Four syringe barrels of 6 to 18 mm lie at y ±24 and ±62 mm on this block, 400 a year, on a laboratory pump's deck; their flanges push its front face (x 0) with 280 N, while a lead screw at y 0, z 11.5 pulls back with 360 N. The screw carries a sealed 8×19×6 bearing at the face, an 8×16×5 thrust bearing from x 9 and a 28 mm pulley to x 28.5, belted downward; 8 mm rods enter at y ±63.5, z 11.5, each held by an M4 set screw from below (x 7), a 15 mm clamp bar sits on an M6 stud at x 42, and a flange retainer has 12×1.5 tabs on the sides (y ±81) under M4 screws (x 15, z 20) plus one in front (z 27). M4 deck screws rise at (13 and 57, ±47) and (19, ±27) inside a 60×110 mm foam ring (centre x 35); spills stay above.

Barrels push this block one way and the screw pulls it the other, so both forces should meet in one solid piece. It is milled from 6061-T6 and anodised, with the rod and bearing bores cut in one set-up to keep them parallel.

A web separates the two bearings. Inside the 15 mm relief it is 2.5 mm thick, and 360 N shears it with only 360 / (π × 15 × 2.5) = 3 MPa.

Four 120° grooves centre any barrel in the range. A 6 mm barrel's top lies at z 33, so the clamp bar's slot stops at z 32 in the middle and the bar still presses. Further out the slot drops to 27.5 mm. It could not do so in the middle, because the pulley pocket rises to that same height; as built, 4.5 mm of roof remains there, and about 2 mm under the flanks of the inner grooves.

Above the pocket the block is closed, and the stud's hole is blind, so no spill gets through from the top. The bearing's bore in the front face does open into the pocket, through the web, so there only the bearing's seals keep spills out. A groove underneath, 5 mm wide and 1 mm deep, holds the foam ring.

The model, in CadQuery:

```python
"""Holder."""

from math import radians, tan
import cadquery as cq

BLOCK_W, AXIS_Z = 162, 11.5
HOLDER_T = 70
HOLDER_H = 35
HOLDER_R = 10
ROD_D, ROD_Y = 8, 63.5
ROD_BORE = 14
ROD_SET_X = 7
HOLDER_SCREWS = [(x, y) for x in (13, 57) for y in (-47, 47)]
GASKET = (60, 110)
GASKET_R = 7
GASKET_GROOVE = (5, 1)
MAIN_BEARING = (8, 19, 6)
WEB = 3
SHOULDER = (15, 0.5)
THRUST_X = MAIN_BEARING[2] + WEB
POCKET_END, POCKET_W, POCKET_R, POCKET_STEPS = 37, 37, 5.5, [(THRUST_X, 22), (14, 27.5)]  # steps as (from x, height)
BRACKET_SCREWS = [(19, y) for y in (-27, 27)]
GROOVE_YS, GROOVE_ANGLE, GROOVE_Z = (-62, -24, 24, 62), 120, 26.5
BAR_X = 42
SLOT_W, SLOT_Z = 15.5, 27.5
RIDGE_Y, RIDGE_Z = 20, 32  # the slot is shallow over the pulley and round the stud, still 1 under a 6 mm barrel's top
STUD_TAP = 25.5
TAB_Z = 20
TAB_WAY = 38
THUMB_X = 15
CENTRE_Z = 27
TAB_WAY_W = 12.4
TAB_WAY_T = 1.65
THUMB_L = 10
CENTRE_TAP = 8.5
PITCH = {3: 0.5, 4: 0.7, 5: 0.8, 6: 1, 8: 1}
CLEAR = {3: 3.4, 4: 4.5, 5: 5.5, 6: 6.6, 8: 9}
TAP_DEPTH = 10
SIDES = (-1, 1)


def bore(at, d, depth):
    return at.circle(d / 2).extrude(depth)


def tapped(at, d, depth):
    return bore(at, d, depth).union(bore(at, d - PITCH[d], depth + 3 * PITCH[d]))


def vee(y, angle, depth=10):
    half = depth * tan(radians(angle / 2))
    return (
        cq.Workplane("YZ")
        .polyline([(y, GROOVE_Z), (y + half, GROOVE_Z + depth), (y - half, GROOVE_Z + depth)])
        .close()
        .extrude(HOLDER_T)
    )


def rounded_block(x, length, width, radius, height):
    return (
        cq.Workplane("XY", origin=(x, 0, 0))
        .box(length, width, height, centered=(True, True, False))
        .edges("|Z")
        .fillet(radius)
    )


def pulley_room(start, height):
    return rounded_block((start + POCKET_END) / 2, POCKET_END - start, POCKET_W, POCKET_R, height)


def gasket_band(width, depth):
    outer, inner = [
        rounded_block(HOLDER_T / 2, GASKET[0] + more, GASKET[1] + more, GASKET_R + more / 2, depth)
        for more in (width, -width)
    ]
    return outer.cut(inner)


holder = (
    cq.Workplane("XY")
    .box(HOLDER_T, BLOCK_W, HOLDER_H, centered=(False, True, False))
    .edges("|X")
    .edges(">Z")
    .fillet(HOLDER_R)
)
for y in GROOVE_YS:
    holder = holder.cut(vee(y, GROOVE_ANGLE))

# the bar sinks in here for thin barrels
holder = holder.cut(
    cq.Workplane("XY", origin=(BAR_X, 0, RIDGE_Z)).box(SLOT_W, BLOCK_W, HOLDER_H, centered=(True, True, False))
)
holder = holder.cut(tapped(cq.Workplane("YX", origin=(BAR_X, 0, RIDGE_Z)), 6, STUD_TAP))
holder = holder.cut(
    cq.Workplane("XY", origin=(0, 0, SLOT_Z))
    .pushPoints([(BAR_X, s * (RIDGE_Y + BLOCK_W / 4)) for s in SIDES])
    .slot2D(BLOCK_W / 2, SLOT_W, 90)
    .extrude(HOLDER_H)
)

# ways for the tabs
tab_way = (
    cq.Workplane("XZ", origin=(0, BLOCK_W / 2, TAB_Z))
    .slot2D(2 * TAB_WAY, TAB_WAY_W)
    .extrude(TAB_WAY_T)
)
thumb = tapped(cq.Workplane("XZ", origin=(THUMB_X, BLOCK_W / 2, TAB_Z)), 4, THUMB_L + TAB_WAY_T)
for tool in (tab_way, thumb):
    holder = holder.cut(tool).cut(tool.mirror("XZ"))

holder = holder.cut(tapped(cq.Workplane("YZ", origin=(0, 0, CENTRE_Z)), 4, CENTRE_TAP))
rods = cq.Workplane("YZ").pushPoints([(s * ROD_Y, AXIS_Z) for s in SIDES])
holder = holder.cut(bore(rods, ROD_D, ROD_BORE))

axis = cq.Workplane("YZ", origin=(0, 0, AXIS_Z))
holder = (
    holder.cut(bore(axis, *MAIN_BEARING[1:]))
    .cut(bore(axis, SHOULDER[0], MAIN_BEARING[2] + SHOULDER[1]))
    .cut(bore(axis, CLEAR[8], THRUST_X))
)
for start, height in POCKET_STEPS:
    holder = holder.cut(pulley_room(start, height))
holder = holder.cut(gasket_band(*GASKET_GROOVE))

screws = cq.Workplane("XY").pushPoints(HOLDER_SCREWS + BRACKET_SCREWS)
holder = holder.cut(tapped(screws, 4, TAP_DEPTH))
rod_sets = cq.Workplane("XY").pushPoints([(ROD_SET_X, s * ROD_Y) for s in SIDES])
holder = holder.cut(bore(rod_sets, 4, AXIS_Z))

result = holder
```
